In a robot's elbow, loose motor cables lie beside a shaft that spins at up to 2,750 rpm. Something must stand between them for the life of the arm.

Along the shaft, from the rear face of the rear wall:
- The rear wall has a 55 mm bore from 0 to 16. A bearing fills its first 10 mm and must stay free to move lengthwise a little.
- The front wall has a 55 mm bore from 140 to 148. A gear unit begins at 150.
- The shaft is 40 mm across, and 48 from 128 to 148.
- It is put in from the front, before the shaft.
- There is no load but the touch of the cables. 400 a year.

A plain tube from wall to wall does the job, because both walls already have the same bore. It is 6061-T6 tube, skimmed outside to 54.9 mm so that it slides through the front bore and into the rear one. Retaining compound fills the 0.05 mm gap all round and holds it; there is no load that would call for screws.

The bore is 51 mm. That leaves 1.5 mm round the shaft's 48 mm end and a wall of just under 2 mm, stiff enough against cables. The tube runs from 11 to 148 mm. It sits 5 mm deep in the rear wall and 8 mm in the front one, and stops 1 mm short of the bearing so that the bearing can still float. The outer edges are chamfered to enter the bores.

CAD program (build123d, mm):

```python
"""J4 shaft guard. Stands still round the J4 shaft from wall to wall, and keeps the harness off it.
z runs forward along the shaft; the rear face of the rear wall is at z = -46."""

import math
from collections import namedtuple
from build123d import *

ELBOW_RISE = 150
HUB_PLAY = 0.1
LEAD = 0.5  # chamfer on spigots and at the mouths of seats
Wave = namedtuple("Wave", "outer flange circle count body body_long pilot pilot_long cup output reach output_circle output_count output_screw")
WAVE_4 = Wave(110, 10, 102, 12, 92, 31, 64, 10, 63, 84, 36, 70, 8, 6)
BEARING_6907 = (35, 55, 10)
BULKHEAD = (-46, -30)
J4_SEAT = 114
SHAFT_GUARD_BORE = 51


def front(x, y=0, z=0):
    return Plane((x, y, z), (0, 1, 0), (1, 0, 0))


def back(x, y=0, z=0):
    return Plane((x, y, z), (0, 1, 0), (-1, 0, 0))


def outline(points):
    """A face through (x, y) corners; a third number rounds that corner."""
    marks = []
    for before, here, after in zip([points[-1], *points], points, [*points[1:], points[0]]):
        p, r = Vector(*here[:2]), here[2] if len(here) > 2 else 0
        a, b = (Vector(*before[:2]) - p).normalized(), (Vector(*after[:2]) - p).normalized()
        half = math.radians(a.get_angle(b)) / 2
        cut = r / math.tan(half) if r else 0
        marks.append((p + a * cut, p + (a + b).normalized() * (r / math.sin(half) - r) if r else None, p + b * cut))
    edges = []
    for (start, middle, end), following in zip(marks, [*marks[1:], marks[0]]):
        if middle is not None:
            edges.append(Edge.make_three_point_arc(start, middle, end))
        if (following[0] - end).length > 1e-6:
            edges.append(Edge.make_line(end, following[0]))
    face = Face(Wire(edges))
    return face if face.normal_at().Z > 0 else Face(Wire([e.reversed() for e in edges[::-1]]))


def turned(profile, plane=Plane.XY, mode=Mode.ADD):
    """Revolves (radius, height) corners about the plane's normal."""
    revolve(Plane(plane.origin, plane.x_dir, -plane.y_dir) * outline(profile), Axis(plane.origin, plane.z_dir), mode=mode)


def shank(d, z0, z1, lead0=LEAD, lead1=LEAD):
    """Corners of a turned diameter from z0 to z1, with a chamfer at the ends that have one."""
    r, way = d / 2, math.copysign(1, z1 - z0)
    return [*([(r - lead0, z0), (r, z0 + way * abs(lead0))] if lead0 else [(r, z0)]), *([(r, z1 - way * abs(lead1)), (r - lead1, z1)] if lead1 else [(r, z1)])]


def mouth(d, z0, z1, lead0=LEAD, lead1=LEAD):
    """The same for a bore."""
    return shank(d, z0, z1, -lead0, -lead1)


Seat = namedtuple("Seat", "plane d deep lead", defaults=(LEAD,))
J4_FLOOR, BELT_WALL = front(J4_SEAT, 0, ELBOW_RISE), back(BULKHEAD[0], 0, ELBOW_RISE)
J4_PILOT = Seat(J4_FLOOR, WAVE_4.pilot, WAVE_4.pilot_long + 2)
J4_TAIL_SEAT = Seat(BELT_WALL, BEARING_6907[1], BULKHEAD[1] - BULKHEAD[0])  # bored in line with the pilot; the bearing's outer ring floats in it
SHAFT_SHOULDER = BULKHEAD[0] + BEARING_6907[2]
SHAFT_GUARD_X = (SHAFT_SHOULDER + 1, J4_SEAT - J4_PILOT.deep)
SHAFT_GUARD_PROFILE = [*shank(J4_TAIL_SEAT.d - HUB_PLAY, *SHAFT_GUARD_X), *mouth(SHAFT_GUARD_BORE, *SHAFT_GUARD_X[::-1], 0, 0)]

with BuildPart() as part:
    turned(SHAFT_GUARD_PROFILE)

result = part.part
```
